Electrical devices weighing about 7 kg are wired on a bench and then put into a finished cabinet as one unit, through a side opening 580 mm wide and 695 mm high. The plate that carries them is screwed to two battens with M5 threads 530 mm apart across and 400 mm apart in height, which hold it 10 mm off the cabinet wall. It takes two 35 mm top-hat rails, 520 mm long with M5 screws 12 mm from their ends, and a 40 mm wide wiring duct, glued on between them; devices are up to 125 mm tall, centred on their rail. The cabinet is dry inside, and 300 plates are needed a year.

At 560 x 430 mm the plate passes the opening with 10 mm at each side and keeps 15 mm of edge round its fixing holes. The rails sit 125 mm above and below the middle. A 125 mm device then ends 62 mm from the middle and the duct 20 mm from it, which leaves 42 mm for bending leads into the terminals.

Galvanised DX51D, 2 mm thick, needs no paint in a dry cabinet and is simply laser-cut flat. Threads for the rails come from four rivet nuts. Their holes are countersunk so that the rails lie flat, and their tails stand 8 mm behind the plate, inside the 10 mm gap. Four Ø5.5 corner holes meet the battens.

The model, in CadQuery:

```python
"""Back plate."""

import cadquery as cq

SHEET = 2
BACK_PLATE_Y = (495, 1055)
BACK_PLATE_Z = (455, 885)
DIN_LEVELS = (545, 795)
DIN_L = 520
CLEAR = {3: 3.4, 4: 4.5, 5: 5.5, 6: 6.6, 8: 9, 10: 11, 12: 13.5, 16: 17.5}
RIVET_NUT = (7, 8, 10)  # M5: body, head, length

BACK_PLATE_W = BACK_PLATE_Y[1] - BACK_PLATE_Y[0]
BACK_PLATE_H = BACK_PLATE_Z[1] - BACK_PLATE_Z[0]


def din_levels():
    """The rails' places on the back plate, whose y points down."""
    return [sum(BACK_PLATE_Z) / 2 - z for z in DIN_LEVELS]


def back_plate_holes():
    return [(side * (DIN_L / 2 - 12), y) for side in (-1, 1) for y in din_levels()]


def make_back_plate():
    return (
        cq.Workplane("XY")
        .box(BACK_PLATE_W, BACK_PLATE_H, SHEET, centered=(True, True, False))
        .edges("|Z")
        .fillet(4)
        .faces(">Z")
        .workplane(origin=(0, 0, SHEET))
        .pushPoints(back_plate_holes())
        .cskHole(RIVET_NUT[0], RIVET_NUT[1], 90)
        .faces(">Z")
        .workplane(origin=(0, 0, SHEET))
        .rarray(BACK_PLATE_W - 30, BACK_PLATE_H - 30, 2, 2)
        .hole(CLEAR[5])
    )


result = make_back_plate()
```
